A laser scanner looks out from under the corner of a carrier's lifting deck, and this piece shades the outward half of its head from lamps overhead. The datum is the centre of the deck's corner, at the lower edge of a 4 mm steel rim with 100 mm outside radius: the scanner's 48 mm head stands 42 mm outward from it in both directions, with its top 14 mm below the edge, and the loaded corner can sag by about 6 mm. Nothing may reach beyond the bumper, whose face lies 114 mm from the datum, people brush past the corner, the only loads are knocks, and 80 are needed a year.

This is a shade, not a structure, so thin sheet will do, and height is what it must not spend. At 2 mm thick it leaves 12 mm over the scanner, and still 6 mm when the corner sags.

It is a flat crescent in S235, welded under the rim's edge. The outer edge follows the corner at 112 mm radius: 12 mm beyond the deck to throw shade, and 2 mm inside the bumper's face, so that a wall meets the bumper first. Inward it reaches to 65 mm, which puts metal on both sides of the rim for the weld and covers the half of the head that looks outward. Each end runs 30 mm past the bend along the straight rim.

The outline is one laser cut with no bends. Since hands and sleeves pass here, the free ends are rounded and the blank is tumbled before welding.

CAD program (build123d, mm):

```python
"""Visor. Shades a scanner; the origin is the centre of the deck's corner, at the visor's underside, 2 mm below the rim's edge. Outward is -x and -y."""

import math
from build123d import *

CORNER = 100
VISOR_OUT, VISOR_IN, VISOR_RUN, VISOR_T = 12, 35, 30, 2


def rounded(corners):
    """A closed outline through (x, y) or (x, y, radius)."""
    points, edges, ends = [Vector(*c[:2]) for c in corners], [], []
    for k, corner in enumerate(corners):
        here, radius = points[k], corner[2] if len(corner) > 2 else 0
        back, on = (points[k - 1] - here).normalized(), (points[(k + 1) % len(points)] - here).normalized()
        half = math.radians(back.get_angle(on)) / 2
        run = radius / math.tan(half) if radius else 0
        ends.append((here + back * run, here + on * run))
        if radius:
            edges.append(Edge.make_three_point_arc(ends[-1][0], here + (back + on).normalized() * (radius / math.sin(half) - radius), ends[-1][1]))
    edges += [Edge.make_line(a[1], b[0]) for a, b in zip(ends, ends[1:] + ends[:1]) if (a[1] - b[0]).length > 1e-6]
    face = Face(Wire(edges))
    return face if face.normal_at().Z > 0 else -face


with BuildPart() as visor:
    out, inner = CORNER + VISOR_OUT, CORNER - VISOR_IN
    extrude(rounded([(-out, -out, out), (VISOR_RUN, -out, VISOR_OUT), (VISOR_RUN, -inner, 4), (-inner / 3, -inner, 20), (-inner, -inner / 3, 20), (-inner, VISOR_RUN, 4), (-out, VISOR_RUN, VISOR_OUT)]), VISOR_T)

result = visor.part
```
